Each bogie of our overhead vehicle hangs the load on one post, about which it swivels. Datum is the bogie plate's face on the side away from the beam; heights run from there through the plate toward the beam.

- Plate: 10 thick, 25 mm bore, M4 threads at (±13, ±13). On the datum side there is free room 70 across and 20 deep. Beyond the plate, wheel blocks stand 40 apart.
- Two 6004 bearings, bore 20, at heights 71 to 83 and 90.5 to 102.5, with a spacer between. A 4.5 collar, an MB4 lock washer and a KM4 nut (M20 x 1) follow, up to 114.
- A hardened 6 mm pin at height 66 limits the swivel. It reaches 24 from the axis, toward the unit's middle.

The post carries 343 N of hung load. Thrust, magnets and gap rollers bend it with 47 N·m at height 71. Clean room air, alcohol wiping; 800 a year.

Bending sizes this post. The bearings fix the neck at 20 mm, and 47 N·m on its section modulus of 785 mm³ gives 60 MPa. That is under a third of the yield of 303 stainless, which turns well and needs no coating against alcohol.

The 48 x 5 mm flange lies on the plate's far side. The hung load pulls it against the plate, so the four countersunk M4 screws don't carry the weight. Their heads end about 1 mm inside the flange's rim.

The shaft is 24.96 mm, a close fit in the plate, and its step to 20 mm is the shoulder for the first bearing. The cross hole is 5.98 mm, so the stop pin is pressed in, and it holds the pin over about 20 mm. The groove for the lock washer's tab is 13 mm long and ends 1.5 mm short of the second bearing, whose seat stays whole.

The model, in OpenSCAD:

```openscad
// Post. Origin on the flange's face that bears under the bogie plate.

$fn = 96;
eps = 0.01;

SCREW_D = 4;
CLEAR = 4.5;
CENTRE_HOLE = 2.2;
POST_D = 25;
POST_TOP_Z = 247;
POST_FLANGE_D = 48;
POST_FLANGE_T = 5;
POST_SCREW = 13;
PIVOT_Z = 201;  // the lower of the two 6004 bearings
KEYWAY = [4.2, 8, 13];  // width, distance from the axis, length
STOP_PIN_HOLE = 5.98;
STOP_PIN_Z = 196;
PLATE_Z = 130;

r = POST_D / 2 - 0.02;
seat = PIVOT_Z - PLATE_Z;
top = POST_TOP_Z - PLATE_Z;

// Turned body, with a centre hole in its top end.
module body() {
    rotate_extrude()
        polygon([
            [0, -POST_FLANGE_T],
            [POST_FLANGE_D / 2, -POST_FLANGE_T],
            [POST_FLANGE_D / 2, 0],
            [r, 0],
            [r, seat],
            [10, seat],
            [10, top - 1],
            [9, top],
            [CENTRE_HOLE * tan(30), top],
            [0, top - CENTRE_HOLE]
        ]);
}

// Seat for an ISO 10642 head, opening downwards at z = 0.
module countersunk(d, clear, depth) {
    translate([0, 0, -eps]) {
        cylinder(d = clear, h = depth + 2 * eps);
        cylinder(r1 = 1.12 * d + eps, r2 = d / 2, h = 0.62 * d + eps);
    }
}

module keyway() {
    translate([KEYWAY[1], 0, top])
        rotate([90, 0, 90])
            linear_extrude(POST_D / 2)
                hull()
                    for (s = [-1, 1])
                        translate([0, s * (KEYWAY[2] - KEYWAY[0] / 2)])
                            circle(d = KEYWAY[0]);
}

difference() {
    body();

    for (x = [-POST_SCREW, POST_SCREW], y = [-POST_SCREW, POST_SCREW])
        translate([x, y, -POST_FLANGE_T])
            countersunk(SCREW_D, CLEAR, POST_FLANGE_T);

    // stop pin
    translate([0, 0, STOP_PIN_Z - PLATE_Z])
        rotate([0, 90, 0])
            cylinder(d = STOP_PIN_HOLE, h = POST_D + 2 * eps, center = true);

    keyway();
}
```
